- This deck rides on a robot's lift and carries the turning drive.
- Datum: turning axis, and the reducer's mounting face, z = 0.
- Reducer, below: 60 mm pilot, six M3 on a 72 mm circle.
- Bearing, above: 120 mm outside, seated at z = 16, eight M5 on a 105 mm circle. Its inner ring turns.
- One drum bolts to reducer output and inner ring.
- Lift plate: face at y = -76, 80 mm wide, M5 screws at x = ±34, z = 5.5 and 16.5, and at x = ±10, z = 7. Two 5 mm dowels stand 6 mm out of it at x = ±24, z = 11.
- Gussets, below: two, at x = ±24 against the lift plate, each held from above by M4 screws at y = -61 and -47.
- Ball nut: 24 mm body at (72, -72), its flange below z = 0, pushing with up to 840 N. Four M4 on a 32 mm circle, at 15, 75, 195 and 255 degrees.
- Motor: 40 mm square, upright through z = 0, 86.7 mm out at 140 degrees. Its bracket's feet meet z = 0 26.25 mm to either side, with 2 mm of belt adjustment. Each foot has M4 screws 3 and 14 mm inward of the motor's axis, and a slanted tension screw that bears 4.35 mm outward of it.
- Cable hanger: on a face at y = 70, x = 10 to 50, with M3 screws at x = 16 and 44, z = 5 and 15.
- Cable tray, below: on two M4 pillars at (7.2, 56.6) and (34.9, 45.1).
- Cable tie mounts, below: four, one M3 each, 58, 46, 50 and 54 mm out at 95, 99, 152 and 202 degrees.
- Protective earth: two lugs under M4 screws on the face at x = 50, at y = 48 and 60, z = 11.
- Room: 124 mm radius. The lift's own motor, 40 mm square and turned 77 degrees, stands in it at (87.8, -3.7), and the deck travels past.
- 200 a year.

Everything that turns the robot meets in this plate, so it is milled from one piece of 6061 and anodised, with the seats of the two earth lugs masked, since the anodised layer insulates. The 120 mm bearing seat and the 60 mm reducer pilot can be bored from the same side in one setting. The drum ties the two together, and an offset between them would strain the reducer's own bearing.

The plate is 22 mm thick. That gives a 6 mm deep bearing seat with 16 mm under it for threads, and a back edge tall enough for two rows of M5. A 93 mm relief, 1.5 mm deeper than the seat, lets the inner ring turn free.

An arm reaches out to the ball nut. At the lift plate's edge, 32 mm from the nut, the full-depth metal beside the bearing seat alone sees 840 × 32/(31 × 22²/6) = 11 MPa.

The motor stands in a fork 43 mm wide, whose 8 mm ears have slots for the belt adjustment.

The model, in FreeCAD:

```python
"""Carriage deck."""

import FreeCAD as App
import Part
from FreeCAD import Vector
import math

BODY_D = 250
SPINE_Y = -104
LOCK_WASHER = (8, 0.5)
BLOCK_H = 16
PLATE_W = 80
PLATE_T = 12
PLATE_Y = SPINE_Y + BLOCK_H
PLATE_FACE = PLATE_Y + PLATE_T
GUSSET_X = 24
SCREW_AT = (72, -72)
NUT_WAY = 24.5
NUT_FLANGE_D = 40
NUT_FLANGE_T = 10
NUT_CIRCLE = 32
BRACKET_W, BRACKET_GAP, CHEEK_END, EAR_T = 62, 43, 14, 8
CHEEK_Y = (BRACKET_W + BRACKET_GAP) / 4
CHEEK_SCREW_X = (-14, -3)
JACK_SEAT_X = 7.35
JACK_SEAT = 3
BELT_TAKE_UP = 2
LONG_CENTRES = 86.7  # belt of 270
THETA_MOTOR_ANGLE = 140
REDUCER_FLANGE = 9
REDUCER_PILOT = 60
REDUCER_CIRCLE = 72
DECK_Z, DECK_T, DECK_D, NUT_ARM_R = 108, 22, 128, 26
CUTTER_CORNER = 4.2  # inside corners that an 8 mm end mill leaves
MAIN_BEARING = (55, 120, 15)
MAIN_Z = 124
MAIN_CIRCLES = (65, 105)
MAIN_RELIEF = 93
PIN_PLAY, PIN_ROOM = 0.02, 1.5  # a dowel's slip fit, and the room past its ends
CLAMP_W = 10
CLAMP_GRIP = 7.5
CLAMP_HOLES = 28
MOUNT_FOOT = 2
TRAY_ANGLE = 67.5
PILLAR_SPOTS = [(55, -15), (55, 15)]
LOOP_R = 30
LUG_W = 40
LUG_Y = 70
HANGER_T = 2
MOVING_CLAMP_Z = DECK_Z + DECK_T - CLAMP_W / 2
GUIDE_T = 2
DECK_EARTH_Y = (48, 60)
DECK_EARTH_Z = 11
SIDES = (-1, 1)
PITCH = {3: 0.5, 4: 0.7, 5: 0.8}
CLEAR = {4: 4.5}
COUNTERBORE = {4: 8}
ORIGIN, X, Y, Z = Vector(0, 0, 0), Vector(1, 0, 0), Vector(0, 1, 0), Vector(0, 0, 1)


def polar(r, angle):
    a = math.radians(angle)
    return Vector(r * math.cos(a), r * math.sin(a), 0)


def ring(at, circle, count, start=0):
    return [at + polar(circle / 2, start + 360 * k / count) for k in range(count)]


def both(*points):
    return [(s * x, y) for x, y in points for s in SIDES]


# Screws of one joint: diameter, length, the grip that passes before the thread,
# the direction they are driven in, and the points at which they enter the deck
screw_axis = Vector(*SCREW_AT, 0)
NUT_SCREWS = (4, 20, NUT_FLANGE_T, Z, [p for a in (-30, 30) for p in ring(screw_axis, NUT_CIRCLE, 2, 45 + a)])
DECK_SCREWS = (5, 16, 6.5, Y, [Vector(x, PLATE_FACE, z) for x, z in both((34, 5.5), (34, 16.5), (10, 7))])
REDUCER_SCREWS = (3, 16, REDUCER_FLANGE, Z, ring(ORIGIN, REDUCER_CIRCLE, 6))
LONG_CLAMP_SCREWS = (3, 16, CLAMP_GRIP + GUIDE_T, -Y, [Vector(LOOP_R + s * CLAMP_HOLES / 2, LUG_Y, CLAMP_W / 2) for s in SIDES])
HANGER_SCREWS = (3, 8, HANGER_T, -Y, [Vector(LOOP_R + s * CLAMP_HOLES / 2, LUG_Y, MOVING_CLAMP_Z - DECK_Z - HANGER_T) for s in SIDES])
MOUNT_SCREWS = (3, 6, MOUNT_FOOT, Z, [polar(r, a) for a, r in ((95, 58), (99, 46), (152, 50), (202, 54))])
DECK_EARTH_SCREWS = (4, 8, LOCK_WASHER[1], -X, [Vector(LOOP_R + LUG_W / 2, y, DECK_EARTH_Z) for y in DECK_EARTH_Y])
PILLAR_STUDS = (4, 8, 0, Z, [polar(x, TRAY_ANGLE) + polar(y, TRAY_ANGLE + 90) for x, y in PILLAR_SPOTS])


def tap(d, length, grip, into, points):
    """Tapped holes: blind, with two pitches of thread and two of core hole past the tip."""
    pitch = PITCH[d]
    holes = []
    for p in points:
        head = p - into * grip
        holes.append(Part.makeCylinder(d / 2, length + 2 * pitch, head, into))
        holes.append(Part.makeCylinder((d - pitch) / 2, length + 4 * pitch, head, into))
    return holes


def bore(d, z0, z1, at=(0, 0)):
    return Part.makeCylinder(d / 2, z1 - z0, Vector(*at, z0))


def block(x, y, z):
    return Part.makeBox(x[1] - x[0], y[1] - y[0], z[1] - z[0], Vector(x[0], y[0], z[0]))


def uprights(shape):
    return [e for e in shape.Edges if e.BoundBox.ZLength > 1]


def inside_corners(solid):
    """The upright edges at which the material takes more than half a turn."""
    around = [polar(0.3, 15 * k + 4) for k in range(24)]
    return [e for e in uprights(solid) if sum(solid.isInside(e.CenterOfMass + step, 1e-6, True) for step in around) > 13]


def nut_arm():
    """The arm to the ball nut, with straight sides tangent to its two ends."""
    r = NUT_FLANGE_D / 2
    heading = math.degrees(math.atan2(SCREW_AT[1], SCREW_AT[0]))
    lean = math.degrees(math.acos((NUT_ARM_R - r) / screw_axis.Length))
    right, left = polar(1, heading - lean), polar(1, heading + lean)
    a, b = right * NUT_ARM_R, screw_axis + right * r
    c, d = screw_axis + left * r, left * NUT_ARM_R
    outline = Part.Wire([
        Part.makeLine(a, b),
        Part.Arc(b, screw_axis + polar(r, heading), c).toShape(),
        Part.makeLine(c, d),
        Part.makeLine(d, a),
    ])
    return Part.Face(outline).extrude(Vector(0, 0, DECK_T))


def motor_ears(throat, centres):
    """A fork along x that reaches round a motor and carries its bracket."""
    ears = block((0, centres + CHEEK_END), (-BRACKET_W / 2, BRACKET_W / 2), (0, DECK_T))
    return ears.cut(block((throat, BODY_D), (-BRACKET_GAP / 2, BRACKET_GAP / 2), (-1, DECK_T + 1)))


def slot(x, y):
    """A slot along x for a bracket screw."""
    r, a = CLEAR[4] / 2, BELT_TAKE_UP / 2
    outline = Part.Wire([
        Part.makeLine(Vector(x - a, y - r, 0), Vector(x + a, y - r, 0)),
        Part.Arc(Vector(x + a, y - r, 0), Vector(x + a + r, y, 0), Vector(x + a, y + r, 0)).toShape(),
        Part.makeLine(Vector(x + a, y + r, 0), Vector(x - a, y + r, 0)),
        Part.Arc(Vector(x - a, y + r, 0), Vector(x - a - r, y, 0), Vector(x - a, y - r, 0)).toShape(),
    ])
    return Part.Face(outline).extrude(Vector(0, 0, EAR_T))


def bracket_seat():
    """Slots for a motor bracket's screws, and the recesses in which its slanted tension screws bear."""
    cuts = [slot(LONG_CENTRES + x, s * CHEEK_Y) for x in CHEEK_SCREW_X for s in SIDES]
    for s in SIDES:
        x, y = LONG_CENTRES + JACK_SEAT_X, s * CHEEK_Y
        recess = block((x - 3, x + 3), (y - 3, y + 3), (0, JACK_SEAT))
        cuts.append(recess.makeFillet(1.6, uprights(recess)))
    return cuts


seat = MAIN_Z - DECK_Z

# The disc's seam is turned into the plate
disc = bore(DECK_D, 0, DECK_T).rotated(ORIGIN, Z, -90)
lug = block((LOOP_R - LUG_W / 2, LOOP_R + LUG_W / 2), (0, LUG_Y), (0, DECK_T))
deck = disc.multiFuse([
    block((-PLATE_W / 2, PLATE_W / 2), (PLATE_FACE, 0), (0, DECK_T)),
    nut_arm(),
    motor_ears(DECK_D / 2 + 0.5, LONG_CENTRES).rotated(ORIGIN, Z, THETA_MOTOR_ANGLE),
    block((0, SCREW_AT[0]), (PLATE_FACE, SCREW_AT[1] + 15), (0, DECK_T)),
    lug.makeFillet(2, uprights(lug)),
]).removeSplitter().Solids[0]
deck = deck.makeFillet(CUTTER_CORNER, inside_corners(deck))

ear_cuts = [block((DECK_D / 2 + 2, BODY_D), (-BRACKET_W, BRACKET_W), (EAR_T, DECK_T))] + bracket_seat()
deck = deck.cut([c.rotated(ORIGIN, Z, THETA_MOTOR_ANGLE) for c in ear_cuts])
deck = deck.cut([
    bore(REDUCER_PILOT, 0, DECK_T),
    bore(MAIN_RELIEF, seat - 1.5, DECK_T),
    bore(MAIN_BEARING[1], seat, DECK_T),
    bore(NUT_WAY, 0, DECK_T, SCREW_AT),
])

# Outer ring holes, right through
holes = [Part.makeCylinder(5 / 2, DECK_T, p) for p in ring(ORIGIN, MAIN_CIRCLES[1], 8, -45)]
for screws in (REDUCER_SCREWS, NUT_SCREWS, DECK_SCREWS):
    holes += tap(*screws)
# Reamed holes that slip over the deck dowels
for s in SIDES:
    holes.append(Part.makeCylinder((5 + PIN_PLAY) / 2, 6 + PIN_ROOM, Vector(s * GUSSET_X, PLATE_FACE, DECK_T / 2), Y))
# Gusset top screws, counterbored
for x in (-GUSSET_X, GUSSET_X):
    for y in (15, 29):
        holes.append(bore(CLEAR[4], 0, DECK_T, (x, PLATE_FACE + y)))
        holes.append(bore(COUNTERBORE[4], DECK_T / 2, DECK_T * 3 / 2, (x, PLATE_FACE + y)))
for screws in (PILLAR_STUDS, HANGER_SCREWS, LONG_CLAMP_SCREWS, DECK_EARTH_SCREWS, MOUNT_SCREWS):
    holes += tap(*screws)

result = deck.cut(holes).removeSplitter()
Part.show(result)
```
